Please design a cover for a short roller chain beside a drive wheel, to keep fingers and loose cables off the upper run and the motor's sprocket. Each vehicle has two, so 240 a year.

The datum is the middle of the wheels' axis: x outward, y to the rear, z up. This is the left cover; the right one is the same part, turned half a turn about z. The chain runs between x 90 and 101, from the wheel's sprocket at y 0 to the motor's at y -100. It reaches 45 above and below the axis, and forward to y -145, or to -148 once the motor has been slid fully forward to tension it. Inboard stands an 8 mm steel plate, x 64 to 72, with its top edge at z 48 from y -152 to 26. That edge has two M4 threads, at x 68, y -50 and -110.

The wheel's inner face is at x 110. Its boss, 70 in diameter, reaches in to x 98. The whole unit swivels about the z axis and rocks 3° each way about y. At the cover's height the chassis begins at a radius of 186, and nothing may touch it.

It must come off from above to change the chain. Indoor use, no load but a knock.

Only 9 mm lie between the chain and the wheel, so the cover has to be thin sheet. I use 1.5 mm S235, cut by laser with two right-angle folds, then tumbled and zinc-plated.

The top leaf lies on the plate's edge and is held by two M4 screws from above. It clears the chain by 3 mm. The side leaf has its outer face at x 106: 4 mm from the wheel and nearly 4 mm from the chain. It hangs to z -46, just below the lower run.

The wheel's boss passes through the side leaf's plane, so that leaf is cut away there. It keeps 3 mm above the boss and 5 mm ahead of it. The front edge ends at y -148, level with a chain that is tensioned to the full; at y -146 it would cover a new chain, but end 2 mm short of that one. That corner swings on √(148² + 106²) = 182 mm, or 183 with the unit rocked, inside the chassis at 186. There is no rear or bottom leaf, so the rear end and the underside stay open.

Without a front leaf, fingers would reach the motor's sprocket from the front through a gap 32 mm wide, between the plate and the side leaf. So the second fold brings one down from the top leaf: x 76 to 102, outer face at y -152, down to z -46. It leaves 4 mm open beside the plate and less beside the side leaf. It clears the tensioned chain by 2 mm and swings on √(152² + 102²) = 183 mm, or 184 rocked.

From below, the cover alone does not keep fingers off the motor's sprocket: the same 32 mm are open there, as the cover has to lift off. I therefore ask the plate's designer for a separate strip of the same sheet, which closes the underside and stays in place when the cover comes off: x 64 to 102, y -152 to 26. Two M4 screws hold it from below against the plate's lower edge, at z -48; the plate needs threads for them at x 68, y -85 and -115. The strip clears the chain by 3 mm, swings no wider than the front leaf and leaves 25 mm to the floor, or 23 under its screws' heads. Until it is fitted, nobody may reach in from below while the drive is switched on.

CAD program (build123d, mm):

```python
"""Chain guard."""

import math
from build123d import *

PLATE_T = 8  # load-bearing plates
BEAM = (128, 45, 55)  # drawn flat bar
HUB_BOSS = 70
CHAIN_PITCH = 9.525
TEETH = 27
CHAIN_R = CHAIN_PITCH / 2 / math.sin(math.pi / TEETH)
MOTOR_PLATE = (152, 96)
GUARD_X, GUARD_FRONT, GUARD_T, GUARD_SCREWS = 106, 148, 1.5, (-50, -110)  # its corner swings on a radius of 182
GUARD_LEAF = (76, 102, 152)  # front leaf: from, to, reach; its corner swings on a radius of 183
CLEAR = {3: 3.4, 4: 4.5, 5: 5.5, 6: 6.6, 8: 9, 10: 11, 12: 13.5}  # clearance holes


def outline(points, radius=0):
    """A closed polygon with rounded corners; a third number is that corner's own radius."""
    with BuildSketch(mode=Mode.PRIVATE) as sketch:
        flat = [p[:2] for p in points]
        turning = sum(a[0] * b[1] - b[0] * a[1] for a, b in zip(flat, flat[1:] + flat[:1]))
        Polygon(*(flat if turning > 0 else flat[::-1]), align=None)
        for p in points:
            if r := p[2] if len(p) > 2 else radius:
                fillet(sketch.vertices().sort_by_distance((*p[:2], 0))[0], r)
    return sketch.sketch


def rod(d, start, way, length):
    return Solid.make_cylinder(d / 2, length, Plane(start, z_dir=way))


def folded(line, t):
    """The section of a sheet that lies to the left of the line and is bent square at its corners, with an inside radius of t."""
    ways = [(Vector(*b) - Vector(*a)).normalized() for a, b in zip(line, line[1:])]
    near, far = [], []
    for k, p in enumerate(line):
        before, after = ways[max(k - 1, 0)], ways[min(k, len(ways) - 1)]
        turn = round(before.cross(after).Z)
        shift = (before + after if turn else after).rotate(Axis.Z, 90) * t
        near.append((*p, {0: 0, 1: 2 * t, -1: t}[turn]))
        far.append((p[0] + shift.X, p[1] + shift.Y, {0: 0, 1: t, -1: 2 * t}[turn]))
    return outline(near + far[::-1])


top, x = MOTOR_PLATE[1] / 2 + GUARD_T, BEAM[0] / 2
front, rear = -GUARD_FRONT, BEAM[1] / 2 + 4
with BuildPart() as guard:
    with BuildSketch(Plane.XZ.offset(-rear)):
        add(folded([(GUARD_X, -CHAIN_R - 5), (GUARD_X, top), (x - 2, top)], GUARD_T))
    extrude(amount=rear - front)
    with BuildSketch(Plane.YZ.offset(GUARD_LEAF[0])):  # the front leaf keeps fingers off the motor's sprocket
        add(folded([(front, top), (-GUARD_LEAF[2], top), (-GUARD_LEAF[2], -CHAIN_R - 5)], GUARD_T))
    extrude(amount=GUARD_LEAF[1] - GUARD_LEAF[0])
    with BuildSketch(Plane.YZ.offset(GUARD_X)):  # clear of the wheel's boss
        add(outline([(rear + 1, HUB_BOSS / 2 + 3), (-HUB_BOSS / 2 - 5, HUB_BOSS / 2 + 3, 20), (-HUB_BOSS / 2 - 5, -top), (rear + 1, -top)]))
    extrude(amount=-GUARD_T, mode=Mode.SUBTRACT)
    add([rod(CLEAR[4], (x + PLATE_T / 2, y, top), (0, 0, -1), GUARD_T) for y in GUARD_SCREWS], mode=Mode.SUBTRACT)

result = guard.part
```
